Dust and coolant must stay out of a gripper's jaw channel while the jaw slides 13 mm outward; 1,800 seals are needed a year, for -10 to +90 °C. With x from the gripper's axis and z from its base, the channel is 28 mm wide with its floor at z = 43.3, and trapezoid rails, 13.6 high at the wall, 7.8 high at the tip and centred at z = 55.5, reach in to 9 mm from the middle and end at x = 77.5; a sensor's seat in the floor reaches out to x = 62.05. The closed jaw ends at x = 66.4, but for its pad, which runs on to x = 68.6 above z = 66.7; it narrows from x = 62.3 to a tenon 13 wide above z = 46, with corner radii of 2.2, and has ledges at z = 65.2 beside the 18.5 mm wide pad, where the seal's top is limited to z = 69.6, with grooves 1.2 wide and 1.5 high under the pad's edges from x = 22; an M6 spindle with an 8.5 mm countersunk head enters its end at z = 50.5.

One nitrile moulding can close the end and both top gaps without a joint. Nitrile suits oil, coolant and the temperature range.

A full-width rubber block would drag, so only thin lips touch. The body stands 0.2 mm clear, and two lips, 1.4 mm long and tapering to 0.5 mm, press 0.3 mm into walls, floor and rails. They sit on a skirt round the tenon, not on the 2.5 mm end plate. With the jaw open, the outer lip's tip reaches x = 77.0 and is still on the rails.

Two strips run back along the ledges to x = 10.5. Each has a long lower lip that leans upward, and a short upper one that scrapes the wall with 0.1 mm of press.

Tongues on the strips slide into the jaw's grooves, and the spindle's head holds the plate in a countersunk seat, so the seal can be drawn out endways. The mould's halves part sideways; a plunger forms the inside.

The part in CadQuery (millimetres):

```python
"""Jaw seal. An end plate with its skirt, and two strips; skirt and strips have two lips. x counts from the gripper's axis and z from its base, with the jaw closed."""

import math
import cadquery as cq

TOP_Z = 70
CHANNEL_W, FLOOR_Z = 28, 43.3  # the channel's edges are broken 0.3 for the jaw and its seal
JAW_TOP = TOP_Z - 0.4
RAIL_Z, RAIL_H, RAIL_TIP, RAIL_FLANK = 55.5, 13.6, 9, 30
PAD_W = 18.5
PAD_Z = 72
JAW_END, OVERHANG_Z = 66.4, 66.7
TONGUE_W = 1.2
TONGUE_H = 1.5
TONGUE_AT = 22
SHOULDER_Z = OVERHANG_Z - TONGUE_H
SEAL_T = 2.5
SEAL_START, SEAL_PRESS, SEAL_ROOM = 10.5, 0.3, 0.2  # only the lips press; the body stands clear
LIP_L, LIP_ROOT, LIP_TIP = 1.4, 1.1, 0.5  # tapered lips that bend over
STRIP_LIP_L, STRIP_LIP_W, STRIP_LIP_LEAN = 2.4, 0.9, 1.4  # a strip's lower lip is long and leans upward
SCRAPER_ROOT, SCRAPER_TIP, SCRAPER_PRESS = 1.4, 0.6, 0.1  # its upper lip only scrapes the wall
SKIRT_AT, LIP_PITCH = 62.3, 1.2  # the lips ride on a skirt, beyond the sensor's seat and still on the rails with the jaw open
TENON_W, TENON_Z, TENON_R = 13, 46, 2.2  # the jaw's end inside that skirt
SPINDLE_Z = 50.5
SPINDLE_HEAD = 8.5
SPINDLE_D = 6


def tan(angle):
    return math.tan(math.radians(angle))


def rail_half_height(y, grow=0):
    """Half the height of the rail's trapezoid at y from the arm's middle, with its flanks moved out by grow."""
    return RAIL_H / 2 - (CHANNEL_W / 2 - y) * tan(RAIL_FLANK) + grow / math.cos(math.radians(RAIL_FLANK))


def both_sides(half):
    """A closed outline's points from those of its half at +y."""
    return half + [(-y, z) for y, z in reversed(half)]


def across(x):
    """A workplane across the arm at x."""
    return cq.Workplane("YZ", origin=(x, 0, 0))


SEAL_END = JAW_END + SEAL_T


def seal_plate(out):
    """The seal's end plate, seen along the arm, reaching that far into the channel's walls, floor and rails."""
    wall, rail = CHANNEL_W / 2 + out, RAIL_TIP + out
    at_wall, at_rail = rail_half_height(wall, -out), rail_half_height(rail, -out)
    return both_sides([
        (wall, FLOOR_Z - out), (wall, RAIL_Z - at_wall), (rail, RAIL_Z - at_rail), (rail, RAIL_Z + at_rail),
        (wall, RAIL_Z + at_wall), (wall, JAW_TOP), (PAD_W / 2, JAW_TOP), (PAD_W / 2, OVERHANG_Z),
    ])


pad, tip, plate = PAD_W / 2, CHANNEL_W / 2 + SEAL_PRESS, SKIRT_AT + 2 * LIP_PITCH
root, lower, scraper = tip - STRIP_LIP_L, SHOULDER_Z + STRIP_LIP_LEAN, CHANNEL_W / 2 + SCRAPER_PRESS
strip = [(pad, SHOULDER_Z), (root, SHOULDER_Z), (tip, lower), (tip, lower + STRIP_LIP_W), (root, SHOULDER_Z + LIP_ROOT), (root, JAW_TOP - SCRAPER_ROOT),
         (scraper, JAW_TOP - SCRAPER_TIP), (scraper, JAW_TOP), (pad, JAW_TOP)]

# The jaw's outer end under its pad
tenon = (
    across(SKIRT_AT)
    .polyline(both_sides([(TENON_W / 2, TENON_Z), (TENON_W / 2, OVERHANG_Z), (pad, OVERHANG_Z), (pad, PAD_Z)]))
    .close()
    .extrude(JAW_END - SKIRT_AT)
    .edges("|X and (not (<Y or >Y))")
    .fillet(TENON_R)
)

seal = across(plate).polyline(seal_plate(-SEAL_ROOM)).close().extrude(SEAL_END - plate)
seal = seal.union(across(SKIRT_AT).polyline(seal_plate(SEAL_PRESS - LIP_L)).close().extrude(plate - SKIRT_AT))
for x in (SKIRT_AT, SKIRT_AT + LIP_PITCH):
    seal = seal.union(across(x).polyline(seal_plate(SEAL_PRESS)).close().extrude(LIP_TIP))
    seal = seal.union(
        across(x + LIP_TIP)
        .polyline(seal_plate(SEAL_PRESS))
        .close()
        .workplane(offset=LIP_ROOT - LIP_TIP)
        .polyline(seal_plate(SEAL_PRESS - LIP_L))
        .close()
        .loft(ruled=True)
    )
seal = seal.cut(tenon)

for side in (-1, 1):
    seal = seal.union(across(SEAL_START).polyline([(side * y, z) for y, z in strip]).close().extrude(plate - SEAL_START))
seal = seal.union(
    across(TONGUE_AT)
    .pushPoints([(side * (pad - TONGUE_W / 2), SHOULDER_Z + TONGUE_H / 2) for side in (-1, 1)])
    .rect(TONGUE_W, TONGUE_H)
    .extrude(JAW_END - TONGUE_AT)
)

# the seat is a little shallow, so that the spindle's head presses on it
seal = (
    seal.copyWorkplane(across(SEAL_END))
    .pushPoints([(0, SPINDLE_Z)])
    .cskHole(SPINDLE_D, SPINDLE_HEAD, 90, depth=SEAL_T)
)

result = seal
```
